A motor's position sensor reads a small magnet that turns with the shaft. We need the piece that joins the two. Distances count rearward from the shaft's end face.
- Shaft end: 9.98 mm across and free for 7 mm ahead of the datum, with an M3 thread 8 mm deep on its axis.
- Magnet: a disc 8 mm across and 2.5 mm thick, magnetised across its face, glued in.
- The sensor's face is at 7.7 mm. It wants a gap of 1.2 mm and a magnet that runs true.
- Steel close behind the magnet would weaken its field; keep the shaft at least 3 mm away.
- It turns inside an 18.4 mm hole at up to 3,000 rpm.
- Eight thousand a year.

The holder must not carry flux itself, which leaves brass, aluminium, non-magnetic stainless steel or plastic. Free-cutting brass C360 holds a close bore and comes off a lathe quickly.

A socket with a 10 mm bore fits closely over 5 mm of the shaft's end and centres the holder. A 1.5 mm floor rests on the shaft's end face, and one M3 screw clamps it, of stainless steel so that it hardly disturbs the field. The screw's head sits in a recess 6 mm across and 2.5 mm deep, and the magnet is glued in over it. This puts the magnet's back 4 mm from the shaft and its face at 6.5 mm, which gives the 1.2 mm gap. The price is that the screw cannot be reached once the magnet is in.

The pocket is 8.05 mm across, so the magnet sits centrally with room for glue. An outside of 14 mm leaves about 3 mm of wall round it and 2.2 mm of air in the 18.4 mm hole.

CAD program (build123d, mm):

```python
"""Magnet holder. z runs rearward from the socket's open end; the shaft's end face, the brief's datum, lies at z = 5."""

from build123d import *

HOLDER_D, HOLDER_BORE, HOLDER_GRIP, HOLDER_FLOOR, HOLDER_ROOM = 14, 10, 5, 1.5, 2.5
SENSE_MAGNET_D, SENSE_MAGNET_T = 8, 2.5
CLEAR = {2.5: 2.9, 3: 3.4, 4: 4.5, 5: 5.5}


def section(points):
    """Half a section for revolving: (radius, z), or (radius, z, corner radius)."""
    with BuildSketch(Plane.XZ) as half:
        with BuildLine():
            Polyline(*[p[:2] for p in points], close=True)
        make_face()
        for r, z, radius in [p for p in points if len(p) == 3]:
            fillet(half.vertices().sort_by_distance((r, z, 0))[0], radius)
    return half.sketch


HOLDER_L = HOLDER_GRIP + HOLDER_FLOOR + HOLDER_ROOM + SENSE_MAGNET_T
HOLDER_HEAD_D, HOLDER_POCKET_D, HOLDER_CHAMFER = 6, SENSE_MAGNET_D + 0.05, 0.3

floor, seat, c = HOLDER_GRIP + HOLDER_FLOOR, HOLDER_L - SENSE_MAGNET_T, HOLDER_CHAMFER
with BuildPart() as holder:
    revolve(section([(HOLDER_BORE / 2 + c, 0), (HOLDER_D / 2, 0), (HOLDER_D / 2, HOLDER_L - c), (HOLDER_D / 2 - c, HOLDER_L), (HOLDER_POCKET_D / 2 + c, HOLDER_L), (HOLDER_POCKET_D / 2, HOLDER_L - c), (HOLDER_POCKET_D / 2, seat),
                     (HOLDER_HEAD_D / 2, seat), (HOLDER_HEAD_D / 2, floor), (CLEAR[3] / 2, floor), (CLEAR[3] / 2, HOLDER_GRIP), (HOLDER_BORE / 2, HOLDER_GRIP), (HOLDER_BORE / 2, c)]), Axis.Z)

result = holder.part
```
